Design the hollow shaft that joins motor and strain wave gear in a robot joint. It turns at up to 3,000 rpm with 2.2 N m at the peak. We need 6,000 a year.

A slowly turning tube, 20 mm outside, passes right through it. Along the axis, from the front bearing's gear-side face, motor side positive:

- lip seal for 25 mm, −34.2 to −30.2
- wave generator, bore 30, −20.7 to −5.7, driven by a 4 × 4 × 10 key at −13.2; it must not shift either way
- lip seal for 35 mm, −5 to −1
- front bearing 30 × 42 × 7
- bonded rotor hub, bore 30, 7 to 37.7
- rear bearing 25 × 37 × 7, from 38.5
- brake disc, bore 25 with one flat 0.6 deep, 48.7 to 56.8
- bonded encoder hub, bore 25, 57 to 62

Grease lies on the gear side of both seals.

Torque hardly matters here: even at the brake's flat, where 1.4 mm of wall is left, the peak makes only about 2 MPa. The seals and bearings decide, because they need hard, round lands. So it is 42CrMo4, turned, keyway milled, hardened and ground.

The 21 mm bore clears the tube by 0.5 mm all round and leaves 2 mm of wall under the 25 mm lands. A 35 mm collar does three jobs: it is the motor seal's land, the front bearing's stop and the wave generator's stop. A circlip groove on the generator's other side fixes its depth.

Bearing lands are 0.01 mm over size for a light press. The generator's land is 0.01 under, to slide yet stay centred, and the bonded lands are 0.04 under to leave room for compound.

A 30° cone leads into each seal land, so the lips aren't cut at assembly. The keyway is 2.5 deep and leaves 2 mm to the bore.

The part in CadQuery (millimetres):

```python
"""Large motor shaft. The brief's datum, the front bearing's gear-side face, is at z = 41 here."""

import math
import cadquery as cq

SEAL_LEAD = 30  # the angle of the cone that opens a seal's lip
BOND_PLAY = 0.04
CLOSE_PLAY = 0.01
PRESS = 0.01
CARRIER_FLANGE = 2.5
FLAT = 0.6  # drives the brake's hub


class JointSize:
    """One size of joint. Its frame: z along the axis from the gear toward the motor, x toward the shaft's keyway and flat."""

    def __init__(self, web, recess, flange, brim, spline_width, bearing_width, cam_length, cam_hub, screw,
                 shaft_bore, key, circlip, tube_seat, nose_seal, motor_seal, seal_lead, front, rear,
                 stack, winding, spring, roof, lip, brake_length):
        self.cam_hub = cam_hub
        self.shaft_bore = shaft_bore
        self.key = key
        self.circlip = circlip
        self.nose_seal = nose_seal
        self.motor_seal = motor_seal
        self.seal_lead = seal_lead
        self.front = front
        self.rear = rear
        self.brake_length = brake_length
        self.z_brim = flange - recess
        self.z_outer = self.z_brim + brim
        self.z_heads = self.z_outer + bearing_width
        self.z_spline = self.z_heads + 1
        self.z_carrier = self.z_spline + spline_width
        self.z_web = self.z_carrier + CARRIER_FLANGE
        self.z_motor = self.z_web + web
        self.z_collar = self.z_carrier - 0.7
        self.z_cam = self.z_collar - cam_length
        self.z_key = self.z_cam + cam_length / 2
        self.z_front = self.z_carrier + motor_seal[2] + 1
        self.z_stack = self.z_motor + screw + 1 + winding
        self.z_roof = self.z_stack + stack + winding + 1
        self.z_brake = self.z_roof + roof
        self.z_spring = self.z_brake - lip - spring[3]
        self.z_rear = self.z_spring - rear[2]
        self.z_end = self.z_brake + brake_length - 1.5
        self.z_tube = 1 - recess
        self.z_nose = self.z_tube + tube_seat + 0.8


LARGE = JointSize(
    web=6, recess=3, flange=3,  # housing
    brim=4, spline_width=10,  # gear
    bearing_width=21, cam_length=15, cam_hub=40,
    screw=4,
    shaft_bore=21, key=(4, 10, 2.5), circlip=(28.6, 1.5, 5, 3.5), tube_seat=7,
    nose_seal=(25, 35, 4), motor_seal=(35, 42, 4), seal_lead=2.5, front=(30, 42, 7), rear=(25, 37, 7),
    stack=23, winding=5.5, spring=(31, 36.6, 0.4, 1.5),  # motor
    roof=5, lip=1.5,
    brake_length=15)


def stepped(z, *steps, bore=False, edge=0.3):
    """(diameter, z) corners of a stepped shaft or bore that starts at z. Each step is (diameter, end).

    Proud corners are chamfered, and two fits of one size meet in a slope.
    """
    way, air = (-1, 1e3) if bore else (1, -1e3)
    sizes, corners = [air, *(d for d, _ in steps), air], []
    for (d, end), before, after in zip(steps, sizes, sizes[2:]):
        broken = d - 2 * way * edge
        corners += [(broken, z), (d, z + edge)] if way * (d - before) > 3 * edge else [(d, z + (abs(d - before) < 0.1))]
        corners += [(d, end - edge), (broken, end)] if way * (d - after) > 3 * edge else [(d, end)]
        z = end
    return corners


def motor_shaft_profile(j):
    """Nose seal, wave generator, motor seal, front bearing, rotor hub, rear bearing, brake and encoder hub. A cone leads to each seal's land."""
    nose, collar, cone = j.nose_seal[0], j.motor_seal[0], j.seal_lead / 2 / math.tan(math.radians(SEAL_LEAD))
    outside = stepped(
        j.z_nose,
        (nose, j.z_cam - 2.5 * j.circlip[1]),
        (j.front[0] - CLOSE_PLAY, j.z_collar),
        (collar, j.z_front),
        (j.front[0] + PRESS, j.z_front + j.front[2]),
        (j.front[0] - BOND_PLAY, j.z_rear),
        (j.rear[0] + PRESS, j.z_spring),
        (j.rear[0] - BOND_PLAY, j.z_end),
    )
    edge = max(k for k, (d, _) in enumerate(outside) if d == collar)
    outside[edge:edge + 2] = (collar, j.z_front - cone), (collar - j.seal_lead, j.z_front)
    outside[:2] = (nose - j.seal_lead, j.z_nose), (nose, j.z_nose + cone)
    return outside, stepped(j.z_nose, (j.shaft_bore, j.z_end), bore=True)


j = LARGE

width, length, depth = j.key
outside, inside = motor_shaft_profile(j)

shaft = (
    cq.Workplane("XZ")
    .polyline([(d / 2, z) for d, z in (*outside, *reversed(inside))])
    .close()
    .revolve(360, (0, 0, 0), (0, 1, 0))
)

# DIN 471 groove
groove = (
    cq.Workplane("XY", origin=(0, 0, j.z_cam - j.circlip[1] - 0.1))
    .circle(j.cam_hub / 2)
    .circle(j.circlip[0] / 2)
    .extrude(j.circlip[1] + 0.1)
)

# DIN 6885 keyway
keyway = (
    cq.Workplane("YZ", origin=(j.front[0] / 2, 0, j.z_key))
    .slot2D(length, width, 90)
    .extrude(-depth)
)

flat = (
    cq.Workplane("XY", origin=(j.rear[0] / 2 - FLAT, 0, j.z_brake))
    .box(j.rear[0], j.rear[0], j.brake_length, centered=(False, True, False))
)

result = shaft.cut(groove).cut(keyway).cut(flat)
```
